This arm carries one motor of a six-rotor drone, and 200 are needed a year. Distances run outward from the craft's centre. The arm lies between two hub plates 25 mm apart and is bolted to both at 37 and 111 mm, where threaded inserts stand in it, 5.68 mm across at the foot and 4.16 mm at the top. A round circuit board fills the centre out to 28 mm. The motor sits on top at 330 mm, held by M3 screws from below at 12.5 mm each side of its axis; its 7 mm shaft clip hangs under its base. Three 2.3 mm leads enter on the right, looking outward, at 52 mm and leave underneath at 190 mm, through grommets for 10 mm holes. Motor and propeller weigh 0.12 kg, lift 11 N, and turn at up to 88 Hz in a climb, which the arm must not amplify.

Stiffness governs: 11 N at 219 mm from the outer bolt makes only about 5 MPa. I use stock aluminium box tube, 18 × 25 × 1 mm, on edge. It fills the gap between the plates and has 7,200 mm⁴, which puts the loaded arm at about 165 Hz on a rigid hub. An 18 mm square tube would give about 112 Hz, too near 88 Hz once the hub flexes.

The tube is sawn, drilled and anodised, and runs from 30 to 350 mm. Its tip is cut back at a slant, so the lower wall ends at 307 mm. That lightens the tip and leaves both motor screws open to a key from below. A 9 mm hole in the upper wall clears the shaft clip. Insert holes are 5.6 mm below, for a press fit, and 4.2 mm above, to keep each insert square. The lead holes are 10 mm.

The model, in OpenSCAD:

```openscad
// Front arm.

$fn = 96;
eps = 0.01;

M3_FIT = 3.2;
ROTOR_R = 330;
TUBE = 18;
TUBE_R = 0.5;
TUBE_H = 25;  // deep and thin: the frame's modes begin at about 97 Hz, over hover (67 Hz, 74 laden) and a laden climb at 1.4 g (88 Hz); only full throttle reaches them
TUBE_WALL = 1;
ARM_ROOT = 30;  // the roots nearly meet, so that the plates pass shear from arm to arm over short spans
ARM_TIP = 350;
TIP_SLANT = 60;  // the tube is sawn back under the motor, which lightens the tip and opens the motor's screws
INNER_BOLT = 37;
FRONT_BOLTS = [INNER_BOLT, 111];
CLIP_HOLE = 9;  // in the upper wall, for the end of the motor's shaft
SIDE_WAY = 52;  // the phase leads enter and leave the tube here
UNDER_WAY = 190;
GROMMET_HOLE = 10;
SLEEVE_HOLE = 5.6;
NECK_HOLE = 4.2;
MOTOR_PCD = 25;

module tube_section() {
    difference() {
        offset(r = TUBE_R)
            square([TUBE - 2 * TUBE_R, TUBE_H - 2 * TUBE_R], center = true);
        square([TUBE - 2 * TUBE_WALL, TUBE_H - 2 * TUBE_WALL], center = true);
    }
}

module hole_above(x, d) {
    translate([x, 0, 0])
        cylinder(d = d, h = TUBE_H / 2 + eps);
}

module hole_below(x, d) {
    translate([x, 0, -TUBE_H / 2 - eps])
        cylinder(d = d, h = TUBE_H / 2 + eps);
}

module arm_holes(bolts) {
    hole_above(ROTOR_R, CLIP_HOLE);
    for (s = [1, -1])
        hole_above(ROTOR_R + s * MOTOR_PCD / 2, M3_FIT);
    hole_below(UNDER_WAY, GROMMET_HOLE);
    for (x = bolts) {
        hole_above(x, NECK_HOLE);
        hole_below(x, SLEEVE_HOLE);
    }
    translate([SIDE_WAY, -TUBE / 2 - eps, 0])
        rotate([-90, 0, 0])
            cylinder(d = GROMMET_HOLE, h = TUBE / 2 + eps);
}

// Everything beyond the slanted saw cut at the tip
module tip_cut() {
    size = 6 * TUBE_H;
    translate([ARM_TIP, 0, TUBE_H / 2])
        rotate([0, 90 + TIP_SLANT, 0])
            translate([-size / 2, -size / 2, 0])
                cube(size);
}

difference() {
    translate([ARM_ROOT, 0, 0])
        rotate([90, 0, 90])
            linear_extrude(ARM_TIP - ARM_ROOT + 1)
                tube_section();
    tip_cut();
    arm_holes(FRONT_BOLTS);
}
```
